A gearhead inside a rover's wheel must turn the wheel without carrying its weight. Between them sits a floating acetal slider, and your part is the driver on the gearhead's shaft. Distances are from the shaft's shoulder toward the wheel.

- Shaft: 12 mm diameter, 20 mm long, with a 4 mm key, 17 mm long, whose top is 7.5 mm from the axis. An M5 screw with a 15 mm washer goes into its end.
- Slider: 18 mm thick, with a window of 34 x 20.1 mm and 3.5 mm corners, chamfered on both faces. It may shift 1 mm either way along the window, and must not drift closer than 2.5 mm to the shoulder.

The drive is pushed in blind from one side, with the slider already in the wheel. The wheel's brake holds 26 N m, in both directions. Eight are needed a year.

Torque passes twice, at the key and at the slider. On the key's flank, about 1.8 x 17 mm, 26 N m means some 126 MPa, reversing, so I choose 7075-T6. On the slider the same torque gives about 18 MPa at the ends of the flanks, which acetal stands.

The dog is a block of 32 x 20 x 18 mm. Across the window it fits with 0.1 mm; along it, the 2 mm of difference is the slider's float. Its corners are rounded to 4 mm, because corners of 3 mm would meet the window's 3.5 mm corners after about 0.7 mm either way, not 1 mm. A collar 26 mm wide and 2.5 mm thick is too wide for the window and stops the slider from drifting off toward the gearhead.

Because assembly is blind, the leading edges have a 1.5 mm chamfer. The whole is 20.5 mm long, half a millimetre more than the shaft, so that the screw's washer clamps the dog and not the shaft's end. It is milled, reamed to 12 mm and broached for the key.

CAD program (FreeCAD, mm):

```python
"""Drive dog. Keyed to the gearhead's shaft; it slides along x in the slider's window, and its collar keeps the slider away from the shaft's shoulder.
z = 0 is the end toward the wheel, and the shoulder is at z = 20.5."""

import FreeCAD as App
import Part
from FreeCAD import Vector

SHAFT_D, KEY_W, KEY_TOP = 12, 4, 7.8  # gearhead shafts, keyed to DIN 6885
DOG = (32, 20, 18)
DOG_COLLAR = (32, 26, 2.5)
DOG_CORNER = 4  # rounder than the window's 3.5, so that the slider has its whole float
DOG_LEAD_IN = 1.5  # on the dog and in the slider's window: together they take up three times the slider's float


def rounded_block(length, width, height, z):
    """A block centred on the z axis, standing on the height z, with its upright edges rounded."""
    block = Part.makeBox(length, width, height, Vector(-length / 2, -width / 2, z))
    upright = [e for e in block.Edges if abs(e.CenterOfMass.z - (z + height / 2)) < 0.01]
    return block.makeFillet(DOG_CORNER, upright)


def keyway():
    return Part.makeBox(KEY_TOP, KEY_W, 1000, Vector(0, -KEY_W / 2, -500))


dog = rounded_block(*DOG, 0).fuse(rounded_block(*DOG_COLLAR, DOG[2])).removeSplitter()
dog = dog.makeChamfer(DOG_LEAD_IN, [e for e in dog.Edges if abs(e.CenterOfMass.z) < 0.01])
dog = dog.cut(Part.makeCylinder(SHAFT_D / 2, 1000, Vector(0, 0, -500)))
dog = dog.cut(keyway())

result = dog.removeSplitter()
Part.show(result)
```
